Hoses for the tool run through the middle of a robot's last axis. They need a smooth lining that turns with the tool flange and keeps them out of the gears.

Measured back from the flange's front face: the flange has a bore of 49.95 mm from 9 to 24 mm deep, with a recess 94 mm or wider in front of it. The lining is put in from this side. Next come a reducer and a gear with bores of 54 mm or more, turning at other speeds. From 109 to 117 mm deep a lip seal for a 50 mm shaft stands still in the wrist housing and keeps the grease in. Behind it the housing is open to the hoses.

The flange turns ±210° at up to 280°/s. The hoses need 40 mm clear. They rub, but hardly load the part. 300 a year.

A tube with a collar does all of this. Behind its collar it is 50 mm outside where the flange holds it and 49.9 mm from there on, because the flange's bore and the seal both ask for about that size, and it clears the gear's bore by 2 mm.

It is turned from C45 tube with a drawn bore of 44 mm. That gives the hoses more than their 40 mm and leaves a 3 mm wall. The outside is ground where it is pressed in and where the seal runs.

The flange's bore is 0.05 mm smaller, so the tube is held by its fit over 15 mm, at about 23 MPa. Pushing it out would take 23 × π × 50 × 15 × 0.12 = 6.5 kN, far more than a hose can pull. No screws are needed in this narrow place.

A collar, 58 mm across and 5 mm thick, stops the tube in the recess. From there it reaches back to 121 mm, 4 mm past the seal.

If the tube were 50 mm outside all the way, the whole 112 mm behind the collar would be forced through the flange's tight bore, and that would score the track on which the seal runs. So from 24 mm deep to its end it is ground to 49.9 mm: this passes the bore with 0.05 mm to spare and is still within h11, which the seal allows. A 0.5 mm chamfer at the end would be too blunt for the seal's lip, as it only comes down to about 49 mm. The last 4 mm are therefore a smooth cone down to 46.5 mm, rounded with a 2 mm radius where it starts.

The model, in CadQuery:

```python
"""Guard tube 6, along z from the wrist's centre. The flange's front face is at z = 225, and a depth behind it is 225 - z."""

import cadquery as cq

EDGE = 0.5  # lead-in chamfer on turned pieces

FLANGE_X = 225
WRIST_BACK = 104
SEAT_BACK = FLANGE_X - 24  # the flange's tight bore ends here
TRACK = 49.9  # passes the flange's bore freely, so that the seal's track isn't scored
TIP, CONE, BLEND = 46.5, 4, 2  # the cone that opens the seal's lip: diameter at the end, length, radius where it starts


def make_guard_tube_6():
    start, end = WRIST_BACK + CONE, FLANGE_X - 4
    outside = [
        (TIP / 2, WRIST_BACK),
        (TRACK / 2, start),
        (TRACK / 2, SEAT_BACK),
        (50 / 2, SEAT_BACK),
        (50 / 2, FLANGE_X - 9),
        (58 / 2 - EDGE, FLANGE_X - 9),
        (58 / 2, FLANGE_X - 9 + EDGE),
        (58 / 2, end - EDGE),
        (58 / 2 - EDGE, end),
    ]
    inside = [
        (44 / 2 + EDGE, end),
        (44 / 2, end - EDGE),
        (44 / 2, WRIST_BACK + EDGE),
        (44 / 2 + EDGE, WRIST_BACK),
    ]
    return (
        cq.Workplane("XZ")
        .polyline(outside + inside)
        .close()
        .revolve(360, (0, 0, 0), (0, 1, 0))
        .edges()
        .filter(lambda e: abs(e.Center().z - start) < 0.1)
        .fillet(BLEND)
    )


result = make_guard_tube_6()
```
